- Closes the gap between an incubator's chamber and its front frame, and seals the inner glass door against the chamber mouth.
- Datum: front face of the frame, centre of the mouth.
- Chamber: 0.8 mm sheet, 370 x 385 mm inside with R32 corners. Its bare edge is flush with the frame's front face and must be covered.
- Frame: 1 mm sheet with an opening of 378 x 393 mm, R36. This leaves a 3.2 mm gap round the chamber.
- A welded flange blocks that gap 6.5 mm behind the face.
- Glass door: flat, 400 x 415 mm, R40 corners. Latched, it stands 5 mm in front of the frame.
- Latch and hinge parts begin 198.5 mm from the centre line.
- Humid air with 5 % CO2 at 37 °C; wiped with 70 % ethanol; the door is opened many times a day.
- Must stay in place when the glass pulls away. 3,000 a year.

Two seals are needed at the same edge: a fixed one in the gap and a soft one for the glass. One section does both. It is moulded in silicone as a closed frame, so no joint crosses the sealing line at a corner. Silicone stands the damp heat and the ethanol.

- **Leg.** It is 4 mm thick in a 3.2 mm gap, a squeeze of a fifth. Its tip narrows to 2.4 mm so that it can be started, and ends 6 mm deep, short of the flange.
- **Bead.** It stands 0.8 mm proud behind the frame's edge and holds the gasket when the glass clings.
- **Foot.** It lies 8 mm wide on the frame. The section also covers the chamber's bare edge.
- **Lip.** About 2 mm thick, it slopes outward to 6.4 mm above the frame. The glass presses it to 5 mm. A groove open to the outside lets it bend instead of being crushed, which keeps the closing force low.
- **Parting lines.** One lies at the seat on the frame. The groove is an undercut 8.5 mm deep and needs a middle plate in the mould, off which the gasket is drawn inward. This leaves a second line round the lip's tip. It must lie at the tip's lower edge, 5.2 mm above the frame, so that no flash reaches the face that meets the glass.

The part in FreeCAD (millimetres):

```python
"""Mouth gasket. A leg squeezed between chamber and frame, a bead behind the frame, and a lip that the glass presses down by a fifth."""

import FreeCAD as App
import Part
from FreeCAD import Vector

SHEET = 1
SKIN = 0.8
WALL = 185
CHAMBER_HEIGHT = 385
CORNER = 32

points = [(0, -4.5), (SKIN, -6), (3.2, -6), (4.8, -2.5), (4.8, -SHEET), (4, -SHEET), (4, 0), (12, 0), (12, 1.5),
          (3.5, 1.8), (3.5, 2.4), (12, 5.2), (12, 6.4), (9.5, 6.4), (0, 3.4)]
# The section stands at the corner radius from the z axis
section = Part.Face(Part.makePolygon([Vector(CORNER + x, 0, z) for x, z in points + points[:1]]))

# Four times a straight side and the corner that follows it
x, y = WALL - CORNER, CHAMBER_HEIGHT / 2 - CORNER
pieces = []
for angle, centre, length in ((0, Vector(x, y, 0), 2 * y), (90, Vector(-x, y, 0), 2 * x),
                              (180, Vector(-x, -y, 0), 2 * y), (270, Vector(x, -y, 0), 2 * x)):
    place = App.Placement(centre, App.Rotation(Vector(0, 0, 1), angle)).toMatrix()
    side = section.extrude(Vector(0, -length, 0))
    bend = section.revolve(Vector(0, 0, 0), Vector(0, 0, 1), 90)
    pieces += [side.transformed(place), bend.transformed(place)]

gasket = pieces[0].multiFuse(pieces[1:]).removeSplitter()

result = gasket
Part.show(result)
```
